Each foot of a patient-positioning robot's iron base needs a support that stands on a floor plate of mild steel S235 and lets that foot be raised by 2 mm or lowered by 8 mm. Measured up from the plate, the foot's lug lies between 90 and 148 mm and has an M36 × 2 thread right through it; an 18 mm thin nut locks against its underside, and an M20 × 200 screw with a 3 mm washer comes down the middle into a thread through the 20 mm plate. As the arm swings, a foot presses with up to 35 kN and lifts with up to 25 kN, and in a static proof test with about 60 and 50 kN; the pit is dry, the support goes in from above, and 80 are needed a year.

The load reverses, so the M20 screw must keep the support pressed on the plate. I make it a hollow screw, turned from C45 and zinc plated, with a 22 mm bore.

At 178 mm tall, it leaves 200 − 178 − 3 = 19 mm of the M20 in the plate. The M36 × 2 thread runs from about 60 to 145 mm, which covers the lock nut and 55 mm of the lug. Below it the sleeve is 33 mm across, so it drops through the lug's thread before it engages.

The 72 mm head starts at 150 mm, which gives the 2 mm of lift. Four 8 mm holes round it take a bar for turning.

The shank below the thread, 33 by 22 mm, has 475 mm². With the screw drawn to 60 kN and 60 kN on the foot, it sees 120,000 / 475 = 253 MPa, which C45 bears. The lower end is tighter: its 1 mm chamfers leave a ring of 31 by 24 mm, or 302 mm², which presses on the plate with 120,000 / 302 = 397 MPa. S235 takes about 490 MPa under a clamped face, so this holds too, but those chamfers must not be cut larger.

The part in FreeCAD (millimetres):

```python
"""Levelling sleeve."""

import math
import FreeCAD as App
import Part
from FreeCAD import Vector

BREAK = 1  # chamfer on turned edges


def polar(radius, angle):
    return radius * math.cos(math.radians(angle)), radius * math.sin(math.radians(angle))


def revolved(profile):
    """The solid of a half section (radius, z) about z."""
    points = [Vector(r, 0, z) for r, z in profile]
    section = Part.Face(Part.makePolygon([*points, points[0]]))
    return section.revolve(Vector(0, 0, 0), Vector(0, 0, 1), 360)


JACK_LENGTH = 178
JACK_HEAD = 150
JACK_START = 60
JACK = [
    (11, BREAK), (11 + BREAK, 0),
    (16.5 - BREAK, 0), (16.5, BREAK),
    (16.5, JACK_START), (18, JACK_START + 1.5),
    (18, 145), (16.5, 145),
    (16.5, JACK_HEAD),
    (36 - BREAK, JACK_HEAD), (36, JACK_HEAD + BREAK),
    (36, JACK_LENGTH - BREAK), (36 - BREAK, JACK_LENGTH),
    (11 + BREAK, JACK_LENGTH), (11, JACK_LENGTH - BREAK),
]
# 8 mm holes, 12 deep, with 1 mm of run-out beyond the head
JACK_HOLES = [
    Part.makeCylinder(8 / 2, 12 + 1, Vector(*polar(36 - 12, a), 164), Vector(*polar(1, a), 0))
    for a in range(0, 360, 90)
]

result = revolved(JACK).cut(JACK_HOLES)
Part.show(result)
```
